- One of four pillars that hang a drone's battery plate below its hub.
- Both plates are 2 mm thick with 3.2 mm holes for M3 x 8 screws. Their facing surfaces must be 70 mm apart.
- The battery's side passes 6 mm from the pillar's axis; the nearest plate edge is 3.5 mm from it.
- Battery and camera gear weigh 2 kg. A 3 g landing pulls 15 N on each pillar.
- The lower screw is undone often in a rental workshop, so its thread must last.
- Damp outdoor use.
- 12,000 a year.

Fifteen newtons is little, so the thread sets the size. Hexagonal bar, 5 mm across flats, leaves 1 mm of wall beside an M3 thread and can be held with a spanner while the screw is undone. Around the thread about 14.6 mm² remains, so 15 N gives 1 MPa.

I choose free-cutting C360 brass because it turns and taps quickly and stands repeated use with steel screws. It weighs 12 g a piece against about 4 g in aluminium, a price paid for the thread.

The bar is sawn and faced to 70 mm. Both ends are tapped M3 for 7 mm and drilled to 8.5 mm; the screw enters 6 mm. The corners are turned back to a 4.8 mm round face at each end, which removes the sharp points next to the plates. Both ends are alike.

The part in CadQuery (millimetres):

```python
"""Standoff."""

from math import radians, tan
import cadquery as cq

M25, M3 = 2.5, 3
PITCH = {M25: 0.45, M3: 0.5}
DRILL_POINT = 118
STANDOFF_AF, STANDOFF_L, STANDOFF_FACE_D = 5, 70, 4.8
TAP_DEPTH, TAP_DRILL_DEPTH = 7, 8.5


def tapped_hole(size, depth, drilled):
    """The room of a blind tapped hole that goes down from z = 0."""
    core = (size - PITCH[size]) / 2
    point = core / tan(radians(DRILL_POINT / 2))
    return (
        cq.Workplane("XZ")
        .polyline([(0, 0), (0, -drilled - point), (core, -drilled), (core, -depth), (size / 2, -depth), (size / 2, 0)])
        .close()
        .revolve(360, (0, 0, 0), (0, 1, 0))
    )


def both_ends(length):
    """The two end faces of a bar that stands on z = 0, looking outward."""
    return cq.Location((0, 0, length)), cq.Location((0, 0, 0), (1, 0, 0), 180)


hole = tapped_hole(M3, TAP_DEPTH, TAP_DRILL_DEPTH)
flat = STANDOFF_FACE_D / 2
turned = (
    cq.Workplane("XZ")
    .polyline([(0, 0), (flat, 0), (flat + 1, 1), (flat + 1, STANDOFF_L - 1), (flat, STANDOFF_L), (0, STANDOFF_L)])
    .close()
    .revolve(360, (0, 0, 0), (0, 1, 0))
)
standoff = (
    cq.Workplane("XY")
    .polygon(6, STANDOFF_AF, circumscribed=True)
    .extrude(STANDOFF_L)
    .rotate((0, 0, 0), (0, 0, 1), 30)
    .intersect(turned)
)
for end in both_ends(STANDOFF_L):
    standoff = standoff.cut(cq.Workplane(obj=hole.val().moved(end)))

result = standoff
```
